Along each long side of a lifting platform deck runs an edge member. It stiffens the deck and closes the gap to the fixed skirt around it. Lengths are from the deck's middle, heights from the member's top face.
- Four cross tubes, 60 mm wide and 40 mm high, butt against its inner face with tops flush, centred 347 and 1,041 mm either way.
- Jacks lift the deck 900 mm either way. In the worst case the outer cross tubes load this side with 2.3 kN each and the inner ones with 4.7 kN each.
- The skirt's edge is 20 mm below the member's top. The deck rises 50 mm, and at least 25 mm of overlap must remain.
- With the deck level, the next part below is 282 mm down; the deck sinks 70 mm. On one side thin leads cross under the member to the skirt, the highest with its top 198 mm down.
- Outdoors; 40 a year.

Two needs set the depth. To keep 25 mm behind the skirt with the deck up, the member must be at least 20 + 50 + 25 = 95 mm deep.

Between the inner cross tubes the moment is 7.0 x 0.553 - 2.3 x 0.694, about 2.3 kN m. A 40 x 40 x 3 tube would see over 440 MPa. A 100 x 40 x 3 tube has a section modulus of about 18,850 mm³ and sees some 121 MPa, even if it carries everything alone.

So I choose 100 x 40 x 3 tube in S235, standing upright. It keeps 30 mm of overlap at full lift, and its flat outer wall closes the gap without a separate apron. With the deck down it is still 112 mm clear of the next part below, and 28 mm clear of the highest lead.

It is sawn to 2,142 mm, flush with the outer faces of the end cross tubes, and powder coated after welding.

The model, in CadQuery:

```python
"""Platform long tube. Deep enough to stay inside the skirt when the deck is up. It lies along x, centred on the origin, so its top face is at z = 50."""

import cadquery as cq

LANE_PITCH = 694
CROSS_W, TUBE, TUBE_WALL = 60, 40, 3  # width of the cross tubes, then this tube's width and wall
APRON_H = 100
DECK_L = 3 * LANE_PITCH + CROSS_W
w = TUBE
h = APRON_H
length = DECK_L
wall = TUBE_WALL
r = 1.5 * wall

bore = (
    cq.Workplane("XY")
    .box(length, w - 2 * wall, h - 2 * wall)
    .edges("|X")
    .fillet(r - wall)
)
result = cq.Workplane("XY").box(length, w, h).edges("|X").fillet(r).cut(bore)
```
